The underside of a robot arm's foot needs a removable cover that keeps dust and splashes out of the wiring; 500 are needed a year. Measured up from the mounting plane, it lies in a round recess 111.6 mm across and 5 mm deep, and bears on four ribs with M3 threads on a 97 mm circle, at 45° to the foot's sides. A foam seal between 104 and 111 mm diameter pushes it down with up to 100 N, and nothing, including screw heads 3 mm high, may stand below the mounting plane. The screws pass through the cover inside the seal, so each has an O-ring under its head.

The cover only has to close an opening and press a soft seal, so a flat disc is enough. I laser cut it from 5052-H32 sheet, which needs no tool and resists corrosion unpainted.

Height sets the thickness. Of the 5 mm recess, the screw heads take 3 mm. A 1.5 mm sheet leaves them 0.5 mm above the mounting plane.

The disc is 111 mm across, which gives 0.3 mm of play all round and covers the seal's full width. Four 3.4 mm holes match the threads. The seal's 100 N comes to 25 N a screw, so the sheet needs no ribs or folded rim.

The part in FreeCAD (millimetres):

```python
"""Foot cover. z = 0 is its underside, 3.5 mm above the mounting plane."""

import FreeCAD as App
import Part
from FreeCAD import Vector

POST_M = 3
COVER_D = 111
COVER_T = 1.5
COVER_BOLT_R = 48.5
CLEARANCE = {1.6: 1.8, 2: 2.4, 2.5: 2.9, 3: 3.4, 4: 4.5, 5: 5.5}

cover = Part.makeCylinder(COVER_D / 2, COVER_T)
for angle in (45, 135, 225, 315):
    center = App.Rotation(Vector(0, 0, 1), angle).multVec(Vector(COVER_BOLT_R, 0, -1))
    cover = cover.cut(Part.makeCylinder(CLEARANCE[POST_M] / 2, COVER_T + 2, center))

result = cover
Part.show(result)
```
